- Closes the battery bay in a humanoid's back. The robot falls on its back, and the lithium cells behind must not be pressed.
- Datum: the middle of the doorway, on the ledge that the door rests on.
- Doorway: a raised frame, 170 × 114 mm outside, corner radius 14 mm. Its flat face is the ledge, and no rim stands round the door. The clear opening inside the ledge is 146 × 104 mm. M3 threads in the ledge, which is plastic, 80 mm to either side.
- Behind: a metal tray with two level rims, 0.5 mm inward of the ledge, one 50 mm below the middle and one 19 mm above. The pack lies between them, 4.8 mm inward; its straps are 3.6 mm inward.
- Blow: 500 N, spread over a hand's breadth.
- The pack warms up and needs air. It is changed at every half-time.
- One a robot, 12 a year.

The door need not be stiff enough to stop a blow alone. It may sink 0.5 mm and then rest on the tray's rims, which lead the force past the cells. The lower rim is only 2 mm inside the opening's edge, so there the plastic ledge takes the load first and has to give with the door.

Between rims 69 mm apart, 500 N over a 100 mm width gives 500 × 69 / 4 = 8.6 N m. In 1.5 mm sheet that is 230 MPa. 7075 stays elastic with a margin of two; 5052 would be left dented. The sheet bends about 1.7 mm more, 2.2 mm in all, and the straps are 3.6 mm away.

It is a flat laser-cut blank, 169 × 113 mm with 13.5 mm corners, so it lies on the frame with its edge 0.5 mm inside the frame's all round. Only the screws keep it from sliding.

Fifteen upright slots, 4 × 24 mm, let warm air out. They lie 25 to 49 mm above the middle, over the upper rim, so they neither weaken the loaded span nor open onto the cells.

Two M3 screws with a nylon patch hold it, quick to undo and safe in the plastic ledge.

The model, in FreeCAD:

```python
"""Battery door. A blow presses it on the rims of the pack's tray, which lead the load past the cells.

The middle of the doorway, on the ledge, is at (0, 96, 314); x runs across, y out of the back and z up.
"""

import FreeCAD as App
import Part
from FreeCAD import Vector

Y = Vector(0, 1, 0)


def slot(x, y, z, length, width, depth):
    """Upright slot centred on (x, y, z), extruded along y."""
    r = width / 2
    h = length / 2 - r
    a = Vector(x - r, y, z - h)
    b = Vector(x + r, y, z - h)
    c = Vector(x + r, y, z + h)
    d = Vector(x - r, y, z + h)
    wire = Part.Wire([
        Part.Arc(a, Vector(x, y, z - h - r), b).toShape(),
        Part.LineSegment(b, c).toShape(),
        Part.Arc(c, Vector(x, y, z + h + r), d).toShape(),
        Part.LineSegment(d, a).toShape(),
    ])
    return Part.Face(wire).extrude(Y * depth)


CLEARANCE = {2.5: 2.9, 3: 3.4, 4: 4.5, 5: 5.5, 6: 6.6}

PANEL_Y = 96
DOOR = (170, 114)
DOOR_Z = 314
DOOR_THICK = 1.5
DOOR_SCREWS = [Vector(x, PANEL_Y + DOOR_THICK, DOOR_Z) for x in (-80, 80)]

width, height = DOOR[0] - 1, DOOR[1] - 1
door = Part.makeBox(width, DOOR_THICK, height, Vector(-width / 2, PANEL_Y, DOOR_Z - height / 2))
corners = [e for e in door.Edges if abs(e.CenterOfMass.y - (PANEL_Y + DOOR_THICK / 2)) < 0.01]
door = door.makeFillet(13.5, corners)

# vents, above the pack
vents = [slot(9 * (i - 7), PANEL_Y, DOOR_Z + 37, 24, 4, DOOR_THICK) for i in range(15)]

# Clearance holes
holes = [Part.makeCylinder(CLEARANCE[3] / 2, DOOR_THICK, seat, -Y) for seat in DOOR_SCREWS]

result = door.cut(vents + holes)
Part.show(result)
```
